20,000 a year are needed of a cushion that stops a small air piston at the end of its stroke.
- It sits on the flat end of a cylinder cover, the datum. A barb stands 1.3 mm out of that face: 11.8 mm across at the root and 12.6 mm near its end, with an 8.5 mm hole.
- An 8 mm rod runs through the middle; the cylinder's bore is 16 mm.
- The piston must stop with its end face 2.5 mm from the datum. That face is flat from 10 to 13.6 mm diameter.
- It lands at 100 mm/s and then pushes with up to 90 N.
- The piston must start again at 0.1 MPa, so at least half of its 151 mm² must stay open to the air while it rests here.
- Greased, -10 to 60 °C.

A soft stop that must also hold itself on a barb suits a moulded urethane cap, and the quantity pays for the mould. TPU stretches enough for the 11.7 mm lip to pass the 12.6 mm barb, about 8%. Seated, the 12.3 mm groove behind the lip stays stretched by 2.4% and grips.

The cap is 2.5 mm high, which sets the stopping place. Its crown narrows to 12.4 mm over the last 0.6 mm. Even if no air gets inside the crown, it covers π/4 x (12.4² - 8²) = 70 mm², leaving 80 of the 151 mm² open. The piston bears on 42 mm², so 90 N gives 2.1 MPa.

The 14.5 mm outside clears the bore by 0.75 mm, and the 8.8 mm hole clears the rod. Both carry 2 degrees of draft; the undercut lip is stripped off the core.

The part in build123d (millimetres):

```python
"""Bumper. A cap that snaps over the rod cover's barb; its rim is z = 0, and the piston lands on its crown."""

from math import radians, tan
from build123d import *

LEAD = 0.3  # lead-in chamfers
SPIGOT_L = 1.3
BUMPER_D, BUMPER_ID, BUMPER_T, BUMPER_DRAFT = 14.5, 8.8, 2.5, 2
BUMPER_LIP_D, BUMPER_GRIP_D = 11.7, 12.3
BUMPER_LAND_D, BUMPER_RELIEF = 12.4, 0.6  # leaves half of a landed piston open to the air


def half_section(steps, axis=Axis.Z):
    """The sketch to revolve about an axis, through corners given as (diameter, place along the axis)."""
    with BuildSketch(Plane.XZ) as section:
        Polygon(*[(d / 2, at) for d, at in steps], align=None)
    return Plane(axis.position, z_dir=axis.direction).location * section.sketch


taper, wall_h = 2 * tan(radians(BUMPER_DRAFT)), BUMPER_T - BUMPER_RELIEF
with BuildPart() as bumper:
    revolve(half_section([
        (BUMPER_LIP_D + 2 * LEAD, 0), (BUMPER_D, 0), (BUMPER_D - taper * wall_h, wall_h), (BUMPER_LAND_D, BUMPER_T),
        (BUMPER_ID, BUMPER_T), (BUMPER_ID + taper * (BUMPER_T - SPIGOT_L), SPIGOT_L), (BUMPER_GRIP_D, SPIGOT_L),
        (BUMPER_GRIP_D, SPIGOT_L - LEAD), (BUMPER_LIP_D, LEAD)]), Axis.Z)

result = bumper.part
```
